- A drone's folding arm is held open by a latch with a thumb handle. This part is the second lock: set one way it stops the handle from being pressed, set the other way it frees it.
- It sits round the arm's 56 mm barrel and is turned by a gloved hand, without tools. It must stay where it is put, in vibration.
- The shut handle is 15 mm wide, and its underside is 43 mm from the arm's axis. The same ring serves all six arms. On the two rear ones the latch is skewed 8 degrees to the barrel, one each way, so over the ring's room the handle's middle lies 7 to 11 mm to one side.
- Room along the arm: from 50 to 80 mm from the middle of the arm's end plate.
- At 62 mm, square to the latch, two opposite bosses rise to 30 mm from the axis, 12.4 mm across at the barrel and 12 mm at the top. The 8.5 mm screw head on one and the nut on the other reach about 36 mm, and the screw's end stands out of the nut to 40 mm.
- It can be slid on before the screw is fitted.
- 180,000 a year; sun, spray and mud.

The ring has to grip, turn and never rattle, so I mould it in TPU and let it stretch on. The bore is 55.8 mm, tapering to about 55.3, on a 56 mm barrel: friction holds the setting, and no spring or detent is needed.

It is 22 mm long with a 2 mm wall. A block 16 mm wide rises to 42.7 mm from the axis, so it comes under the handle with 0.3 mm of play. On the two rear arms it gets under only 8 mm of the handle's width, and 5 mm at its outer end, which still stops the handle. It is hollowed to walls of about 3 mm, because a solid lump would sink and cool slowly.

Two notches, 35.4 mm wide, straddle the screw's bosses. Their edges stop the ring after 48 degrees, which takes the block clear of the handle. A thin bridge crosses each notch's open end just inboard of the screw head, so once the screw is in, the ring can't slide off or get lost.

The model, in build123d:

```python
"""Safety ring. The second lock. Turned by hand on the arm's barrel, which it grips, it brings its block under the latch's handle.
z runs outward along the arm's axis, and z = 0 is 53 mm from the middle of the arm's end plate. The notches lie on x; the screw's
bosses stand 24 degrees to one side of x when the handle is locked, and 24 degrees to the other when it is free."""

import math
from build123d import *

DRAFT = 2
ROOT_D = 56
CROSS_BOLT_X = 62
SPRING_SEAT = -30
SPRING_L = 13
SAFETY_X, SAFETY_L, SAFETY_WALL, SAFETY_TURN, SAFETY_PLAY = 53, 22, 2, 48, 0.3


def tan(a):
    return math.tan(math.radians(a))


def facing(at, z, x=None):
    return Plane(origin=at, z_dir=z, x_dir=x)


def outline(points, radius=0):
    """A polygon; a third number rounds that corner."""
    with BuildSketch() as sketch:
        Polygon(*[p[:2] for p in points], align=None)
        for p in points:
            if r := p[2] if len(p) > 2 else radius:
                fillet(sketch.vertices().sort_by_distance((*p[:2], 0))[0], r)
    return sketch.sketch


def oblong(x0, x1, y0, y1, radius=0):
    return outline([(x0, y0), (x1, y0), (x1, y1), (x0, y1)], radius)


def discs(d, points=((0, 0),)):
    with BuildSketch() as sketch:
        with Locations(*points):
            Circle(d / 2)
    return sketch.sketch


def pad(sketch, z0, z1, draft=0, on=Plane.XY, mode=Mode.ADD):
    """Extrudes a sketch from z0 to z1 of a plane, narrowing by the draft."""
    way = Vector(0, 0, z1 - z0)
    prisms = extrude(sketch.faces(), way.length, dir=way.normalized(), mode=Mode.PRIVATE).solids()
    if draft:
        prisms = [p.draft([f for f in p.faces() if abs(f.normal_at().Z) < 0.5], facing((0, 0, 0), way), draft) for p in prisms]
    add([on * (Pos(0, 0, z0) * p) for p in prisms], mode=mode)


def pocket(sketch, z0, z1, draft=0, on=Plane.XY):
    pad(sketch, z0, z1, draft, on, Mode.SUBTRACT)


def bosses(points, d, z0, z1, draft=DRAFT, on=Plane.XY, mode=Mode.ADD):
    """Round posts, d across at z0 and narrowing toward z1."""
    h, way = abs(z1 - z0), on.z_dir * math.copysign(1, z1 - z0)
    planes = [facing(on.from_local_coords((x, y, z0)), way, on.x_dir.rotate(Axis((0, 0, 0), way), 37)) for x, y in points]
    add([Solid.make_cone(d / 2, d / 2 - h * tan(draft), h, p) if draft else Solid.make_cylinder(d / 2, h, p) for p in planes], mode=mode)


def cored(points, d, z0, z1, draft=DRAFT, on=Plane.XY):
    bosses(points, d, z0, z1, draft, on, Mode.SUBTRACT)


SAFETY_D, BLOCK_TOP, NOTCH_HALF, NOTCH_DEPTH = ROOT_D + 2 * SAFETY_WALL, SPRING_L - SPRING_SEAT - SAFETY_PLAY, 17.7, CROSS_BOLT_X - SAFETY_X + 6.5
SAFETY_BLOCK = Plane.XY.rotated((0, 0, 90 - SAFETY_TURN / 2))


def safety_notches(more=0):
    return discs(SAFETY_D + 1.6 + more) & oblong(-SAFETY_D, SAFETY_D, -NOTCH_HALF - more, NOTCH_HALF + more)


def safety_hollow(more=0):
    return oblong(SAFETY_D / 2 + 0.2 - more, BLOCK_TOP - 3 + more, -5.2 - more, 5.2 + more, 1.5)


with BuildPart() as ring:
    bosses([(0, 0)], SAFETY_D, 0, SAFETY_L, 0.6)
    pad(safety_notches(4.4), 0, 4, 1)
    pad(discs(2 * BLOCK_TOP) & oblong(20, BLOCK_TOP + 1, -8, 8), 0, SAFETY_L, 0.6, SAFETY_BLOCK)
    pocket(safety_hollow(), 0, SAFETY_L, 0.6, SAFETY_BLOCK)
    pocket(safety_notches(), 0, NOTCH_DEPTH, 1)
    cored([(0, 0)], ROOT_D - 0.2, 0, SAFETY_L, 0.6)

result = ring.part
```
